This part holds the left arm shaft of a car's wiper module and joins the frame to the body; 30,000 are needed a year. Take the shaft's axis as z, with z = 0 at the height of the frame tube's axis and the wiper arm towards -z. The shaft runs in two bushes, 15 mm outside and 12 mm long, one near each end, with a 11.8 x 1.8 mm O-ring at the arm end; 19 mm thrust washers bear at z = -30 and z = 33. The frame is a 22 x 1.5 mm steel tube that starts 22 mm from the axis and runs 8° from +x towards +y. A rubber body mount, with a groove 17 mm in diameter and 2.5 mm wide between shoulders 21 and 20.4 mm across, sits at (-79, -9.5, 3.5), its axis leaning 20° from z towards -y. A rod loads the shaft along the tube at z = -46, with 530 N in a normal stall and 2.3 kN at worst, in rain and salt.

Three interfaces in different directions, at this volume, point to one die casting in A380, painted. The barrel is then faced at both ends and bored to 15 mm, with a 0.4 mm lead-in for the O-ring, and the mount's hole is cut.

The spigot is 18.6 mm across, so it slides into the tube's 19 mm bore, and reaches 50 mm inside. Cast pockets let the tube wall be pressed in, which locks it against pull and twist. A tapered core hollows the spigot and leaves walls of about 3 to 4.4 mm, less at the pockets and the tip. Where it enters the tube, 530 N at 46 mm gives 24 Nm, or about 43 MPa. At 2.3 kN it is 106 Nm, or about 185 MPa. That is above A380's yield of about 160 MPa, though well below its strength of about 320 MPa, so the spigot's top and bottom yield there and it can stay slightly bent.

The arm to the mount is an open tray with 2.5 mm walls and a window in its floor. It deepens from 8 mm at the eye to 21 mm at the barrel, where the bending is greatest. The eye is a 2.5 mm web with a 17 mm hole, recessed from below for the rubber.

The model, in FreeCAD:

```python
"""Left housing."""

import math
import FreeCAD as App
import Part
from FreeCAD import Placement, Rotation, Vector


class LEFT:
    hand = -1
    bend = 8
    eye = (-79, -9.5)
    arm_top = 7
    arm_depth = 21
    window = (30, 52, 8.5)
    pads = ((20, -1), (20, 1))


TUBE_D = 22
TUBE_WALL = 1.5
TUBE_BORE = TUBE_D - 2 * TUBE_WALL
DENT_AT, DIMPLE_OFF, DENT_SPLAY = 48, 17, 30  # the crimp, from the pivot
DENT_L, DENT_DEPTH, DENT_R, DENT_WALL = 12, 2, 3.5, 1.1
CLOSE_IN = 0.2  # the crimping die also closes the tube's ends down on the spigots
FAR_DEPTH = 1  # of the dimples on the far side, which centre the spigot
BARREL_LOW, BARREL_TOP, BARREL_R, NOSE_R = -30, 33, 11, 9.5
DRAFT, CORE_DRAFT = 1.3, 2.5
FACE_STOCK, BORE_LEAD = 0.4, 0.4  # the barrel is faced to length for the thrust washers, and has a lead-in for the O-ring
BUSH_D = 15
ARM_TILT, ARM_WALL, PAD_D = 20, 2.5, 4.5
EYE_R, EYE_DEPTH = 17, 8
EYE_WEB, EYE_HOLE, SPIGOT_END, SPIGOT_D = 2.5, 17, 72, TUBE_BORE - 2 * CLOSE_IN

ORIGIN = Vector(0, 0, 0)
X, Y, Z = Vector(1, 0, 0), Vector(0, 1, 0), Vector(0, 0, 1)


def slope(angle):
    return math.tan(math.radians(angle))


def placed(body, place):
    """The body, moved to a location."""
    moved = body.copy()
    moved.Placement = place * body.Placement
    return moved


def profile(corners, y=0):
    """A flat face across y, from corners (x, z)."""
    points = [Vector(x, y, z) for x, z in corners]
    return Part.Face(Part.makePolygon(points + points[:1]))


def turned(*corners):
    """A solid of revolution about z, from corners (r, z)."""
    return profile(corners).revolve(ORIGIN, Z, 360)


def dents(r):
    """The crimp's punches about a pivot: two pairs of opposed dimples and two long dents."""
    out = TUBE_D / 2 + DENT_R - DENT_DEPTH
    length = DENT_L + 2 * r
    long_dent = Part.makeCylinder(r, length, Vector(DENT_AT - length / 2, 0, out), X)
    rims = [e for e in long_dent.Edges if isinstance(e.Curve, Part.Circle)]
    long_dent = long_dent.makeFillet(r - 0.01, rims)
    dimples = [
        Part.makeSphere(r, Vector(DENT_AT + s * DIMPLE_OFF, 0, z))
        for s in (-1, 1)
        for z in (out, FAR_DEPTH - DENT_DEPTH - out)
    ]
    return dimples + [long_dent.rotated(ORIGIN, X, turn) for turn in (-DENT_SPLAY, DENT_SPLAY)]


def arm_face(side):
    """The tilted top face of the mounting arm."""
    return Placement(Vector(0, 0, side.arm_top), Rotation(X, ARM_TILT))


def on_arm(side, x, y):
    return Vector(x, y, side.arm_top + y * slope(ARM_TILT))


def eye(side):
    return Placement(on_arm(side, *side.eye), Rotation(X, ARM_TILT))


def under_arm(side, lift=0):
    """All that lies under the arm, which deepens from the eye to the barrel."""
    line = [
        (150, EYE_DEPTH),
        (abs(side.eye[0]) - EYE_R + 10, EYE_DEPTH),
        (5, side.arm_depth),
        (-150, side.arm_depth),
        (-150, 150),
        (150, 150),
    ]
    room = profile([(side.hand * x, lift - z) for x, z in line], -100).extrude(Vector(0, 200, 0))
    return placed(room, arm_face(side))


def under_ramp(side):
    """All that lies under the parting where it climbs round the barrel to the spigot's axis."""
    line = [(-150, 0), (-150, -100), (56, -100), (-2, 0)]
    return profile([(side.hand * x, z) for x, z in line], -100).extrude(Vector(0, 200, 0))


def drafted(x0, r0, x1, r1, angle):
    """A tall prism over two circles on the x axis, of these sizes at z = 0, that narrows upward by the angle."""
    c = (r0 - r1) / (x1 - x0)
    s = math.sqrt(1 - c * c)
    sections = []
    for z in (-35, 25):
        a, b = r0 - z * slope(angle), r1 - z * slope(angle)
        p0, p1 = Vector(x0 + a * c, a * s, z), Vector(x0 + a * c, -a * s, z)
        p2, p3 = Vector(x1 + b * c, -b * s, z), Vector(x1 + b * c, b * s, z)
        sections.append(
            Part.Wire(
                [
                    Part.Arc(p0, Vector(x0 - a, 0, z), p1).toShape(),
                    Part.LineSegment(p1, p2).toShape(),
                    Part.Arc(p2, Vector(x1 + b, 0, z), p3).toShape(),
                    Part.LineSegment(p3, p0).toShape(),
                ]
            )
        )
    return Part.makeLoft(sections, True, True)


def post(r, angle, top, low=-35):
    """A cone of radius r at z = 0 that narrows upward by the angle."""
    return turned((0, low), (r - low * slope(angle), low), (r - top * slope(angle), top), (0, top))


def spigot(side):
    """The spigot's place in its housing, x along it."""
    return Placement(ORIGIN, Rotation(Z, 90 + side.hand * (90 - side.bend)))


def spigot_core(side):
    """The die's pin that hollows the spigot."""
    pin = turned((0, BARREL_R - 1), (4.9, BARREL_R - 1), (6.2, SPIGOT_END), (0, SPIGOT_END))
    tip = min(pin.Faces, key=lambda f: f.CenterOfMass.z)
    pin = pin.makeFillet(1.5, tip.Edges)
    return placed(pin.rotated(ORIGIN, Y, 90), spigot(side))


def gate_place(side):
    """The far end of the eye, where the casting is gated."""
    return (
        Placement(Vector(*side.eye, 0), Rotation())
        * spigot(side)
        * Placement(Vector(0.4 - EYE_R, 0, 0), Rotation())
    )


def housing_casting(side):
    """Barrel, spigot, and a windowed arm with ejector pads that ends in the mount's eye."""
    span = math.hypot(*side.eye)
    along = Placement(ORIGIN, Rotation(Z, math.degrees(math.atan2(side.eye[1], side.eye[0]))))
    middle = on_arm(side, *side.eye)
    above = Part.makeBox(300, 300, 100, Vector(-150, -150, 0))

    # the eye's post is turned along the arm, to keep its seam out of the pocket
    pocket = (
        placed(drafted(0, BARREL_R - 0.3 - ARM_WALL, span, EYE_R - ARM_WALL, -CORE_DRAFT), along)
        .cut(placed(post(EYE_R - 0.3, CORE_DRAFT, 30, -45), Placement(middle, along.Rotation)))
        .cut(post(BARREL_R + 0.5, CORE_DRAFT, 30, -45))
    )
    pocket = pocket.makeFillet(1, [e for e in pocket.Edges if e.BoundBox.ZLength > 50])
    pocket = pocket.cut(under_arm(side, ARM_WALL))
    flats = [f for f in pocket.Faces if isinstance(f.Surface, Part.Plane)]
    floor = min(flats, key=lambda f: f.CenterOfMass.z)
    pocket = pocket.makeFillet(0.6, floor.Edges)

    window = placed(
        drafted(side.window[0], side.window[2], side.window[1], side.window[2], -CORE_DRAFT), along
    ).common(under_arm(side, ARM_WALL + 1))

    recess = post(EYE_R - 3, CORE_DRAFT, 10).translated(middle).cut(
        placed(above.translated(Vector(0, 0, -EYE_WEB)), arm_face(side))
    )
    roof = max(recess.Faces, key=lambda f: f.CenterOfMass.z)
    recess = recess.makeFillet(0.8, roof.Edges)

    gate_land = placed(above.rotated(ORIGIN, Y, 270 + DRAFT / 2), gate_place(side))

    body = placed(drafted(0, BARREL_R - 0.3, span, EYE_R, DRAFT), along)
    for tool in (placed(above, arm_face(side)), pocket, window, gate_land):
        body = body.cut(tool)

    body = body.fuse(post(BARREL_R, DRAFT, BARREL_TOP + FACE_STOCK))
    for x, s in (*side.pads, (span - 12.5, -1), (span - 12.5, 1)):
        at = along.multVec(Vector(x, s * (BARREL_R + (EYE_R - BARREL_R) * x / span - 3.7), 0))
        body = body.fuse(post(PAD_D / 2, CORE_DRAFT / 2 + 1, 1.2).translated(on_arm(side, at.x, at.y)))

    for tool in (under_arm(side), under_ramp(side), recess):
        body = body.cut(tool)

    body = body.fuse(post(NOSE_R - BARREL_LOW * slope(DRAFT), -DRAFT, 1, BARREL_LOW - FACE_STOCK))
    stem = turned(
        (0, 0),
        (SPIGOT_D / 2, 0),
        (SPIGOT_D / 2, SPIGOT_END - 2),
        (SPIGOT_D / 2 - 0.8, SPIGOT_END),  # lead-in
        (0, SPIGOT_END),
    ).rotated(ORIGIN, Y, 90)
    # drawn on the -x side, to keep its seam inside the barrel
    gusset = turned((0, 0), (-9, 0), (-3.5, BARREL_TOP - 1), (0, BARREL_TOP - 1)).translated(Vector(6, 0, 0))
    body = body.fuse(placed(stem, spigot(side))).fuse(placed(gusset, spigot(side)))

    body = body.cut(spigot_core(side))
    for punch in dents(DENT_R + DENT_WALL):
        body = body.cut(placed(punch, spigot(side)))
    return body


side = LEFT

housing = (
    housing_casting(side)
    .common(Part.makeBox(400, 400, BARREL_TOP - BARREL_LOW, Vector(-200, -200, BARREL_LOW)))
    .cut(Part.makeCylinder(BUSH_D / 2, 100, Vector(0, 0, -50)))
)
nose = min(housing.Faces, key=lambda f: f.CenterOfMass.z)
housing = housing.makeChamfer(BORE_LEAD, [min(nose.Edges, key=lambda e: e.Length)])
eye_hole = Part.makeCylinder(EYE_HOLE / 2, 2 * EYE_WEB + 2, Vector(0, 0, -EYE_WEB - 1))
housing = housing.cut(placed(eye_hole, eye(side)))

result = housing.removeSplitter()
Part.show(result)
```
